On top of a panel-washing robot, a level arm carries the supply hose outward from a brass swivel and brings its water in; 300 are needed a year. Measured from the swivel's axis, the socket's face is at 20.5 mm, with a 17.46 bore 9.5 deep and a G3/8 thread behind it down to a depth of 20.5; the machine's rear corners reach 400 mm, and the hose must hang clear of them. At the far end our hose coupling screws on with a G3/8 inside thread 13 deep, adds 29 mm, and may stand no farther out than 540. A hose over the array's edge pulls it down with 60 N, and people grip it with wet hands.

The length follows from the corners. At 468 mm the pole brings the coupling's end to 499 from the axis, about 100 mm past them.

At the socket's mouth the lever is 478 mm, so 60 N gives 28.7 N m. A tube of 17.46 × 3 mm has a section modulus of 422 mm³ there and sees 68 MPa; its end sinks about 3 mm. The wall is set by the threads: with 2 mm, the root of a G3/8 thread would keep only 0.7 mm of metal, while 3 mm leaves 1.7.

The tube is sawn from 304 stock and threaded at both ends. Behind the inner thread it is skimmed to 17.42 so that it slides into the socket. That thread is short, 7 mm with a relief behind it, and pulls the tube's shoulder against the socket's floor. The outside is polished.

CAD program (CadQuery, mm):

```python
"""Pole. z runs outward along it from its inner end, which stands 2 mm out from the swivel's axis."""

import cadquery as cq

G38 = (16.662, 1.337)
POLE_D = 17.462
POLE_WALL = 3
POLE_L = 468
POLE_THREAD = 12
POLE_SOCKET, POLE_TAIL, POLE_RELIEF = 9.5, 9, 2  # the plain tube bears in a socket, and the thread behind it draws it against the socket's floor

thread_r = G38[0] / 2
relief_r = 14.8 / 2
bearing_r = (POLE_D - 0.04) / 2
bore_r = POLE_D / 2 - POLE_WALL
chamfer = 0.8
bearing_end = POLE_TAIL + POLE_SOCKET + 2
thread_start = POLE_L - POLE_THREAD - 3

# Radius and height of each corner
half_section = [
    (bore_r, 0),
    (thread_r - chamfer, 0),
    (thread_r, chamfer),
    (thread_r, POLE_TAIL - POLE_RELIEF),
    (relief_r, POLE_TAIL - POLE_RELIEF),
    (relief_r, POLE_TAIL),
    (bearing_r, POLE_TAIL),
    (bearing_r, bearing_end),
    (POLE_D / 2, bearing_end),
    (POLE_D / 2, thread_start),
    (thread_r, thread_start),
    (thread_r, POLE_L - chamfer),
    (thread_r - chamfer, POLE_L),
    (bore_r, POLE_L),
]

result = cq.Workplane("XZ").polyline(half_section).close().revolve(360, (0, 0, 0), (0, 1, 0))
```
